Design the fixed housing that carries a driven wheel's bearings on its swing arm. Distances run outward from the arm's outer face.

The arm is 20 thick with an 80 bore. A planetary reducer sits on its other face, with four M6 threads on a 100 circle, and its shaft drives the wheel axle through the bore. The axle runs in two sealed 6207 bearings (35 x 72 x 17), side by side. They go in from the arm's side, and a loose tube then holds them outward. The wheel's middle plane is at 56. The axle grows to 43 diameter at 60 and to a 90 flange at 66. The wheel's hollow begins at 26, where it is 169 across, and narrows to 157 at its floor.

The floor pushes up with 950 N at most, and sideways with 400 N at a radius of 100. The reducer's peak torque is 100 N m. Two a robot, 1,000 a year.

The reducer's shaft should carry torque only, so the bearings must sit as near the wheel's middle plane as they can. The housing reaches 64 out and stops them at 60. The outer bearing then spans 43 to 60, and the wheel's plane at 56 falls within it.

Everything is round about one axis, so it is turned from hollow C45 bar, drilled and blackened. A 6 long spigot of 79.96 centres it in the arm's bore. The 116 flange, 10 thick, has four 6.6 holes on the 100 circle, so one set of screws clamps hub, arm and reducer.

The bore is 72.02: the outer rings stand still under the load and may slide in by hand. A lip with a 64 opening stops them and clears the axle's 43 shoulder. The body is 86 across. Bending at the flange is (950 x 46 + 400 x 100) / 31,800 = 2.6 MPa, so strength doesn't decide the wall. The end at 64 leaves 2 to the axle's flange.

The part in OpenSCAD (millimetres):

```openscad
// Wheel hub.

$fn = 192;
eps = 0.01;

CLEAR_M6 = 6.6;
LEAD_IN = 0.5;
SLIP = 0.02;
WHEEL_BEARING = [35, 72, 17];
// the arm's bore, then two distances from the arm's outer face
HUB_PILOT = 80;
HUB_FLANGE_T = 10;
HUB_SEAT = 60;

bore = WHEEL_BEARING[1] + SLIP;
pilot = HUB_PILOT - 0.04;

module bolt_circle(d, count, start = 0) {
    for (k = [0 : count - 1])
        rotate([0, 0, start + 360 * k / count])
            translate([d / 2, 0, 0])
                children();
}

function spot(corner) = [corner[0] / 2, corner[1]];

function toward(a, b, distance) = a + (b - a) / norm(b - a) * distance;

// (diameter, z) corners as a half section; a third number chamfers the corner.
function chamfered(corners) = let (n = len(corners)) [
    for (k = [0 : n - 1])
        let (c = corners[k], p = spot(c))
            each len(c) > 2
                ? [toward(p, spot(corners[(k + n - 1) % n]), c[2]),
                   toward(p, spot(corners[(k + 1) % n]), c[2])]
                : [p]
];

module turned(corners) {
    rotate_extrude()
        polygon(chamfered(corners));
}

module wheel_hub() {
    difference() {
        turned([
            [bore, -6, LEAD_IN],
            [pilot, -6, LEAD_IN],
            [pilot, 0],
            [116, 0, LEAD_IN],
            [116, HUB_FLANGE_T, LEAD_IN],
            [86, HUB_FLANGE_T],
            [86, HUB_SEAT + 4, 1],
            [64, HUB_SEAT + 4],
            [64, HUB_SEAT],
            [bore, HUB_SEAT]
        ]);
        bolt_circle(100, 4, 45)
            translate([0, 0, -eps])
                cylinder(d = CLEAR_M6, h = HUB_FLANGE_T + 2 * eps);
    }
}

wheel_hub();
```
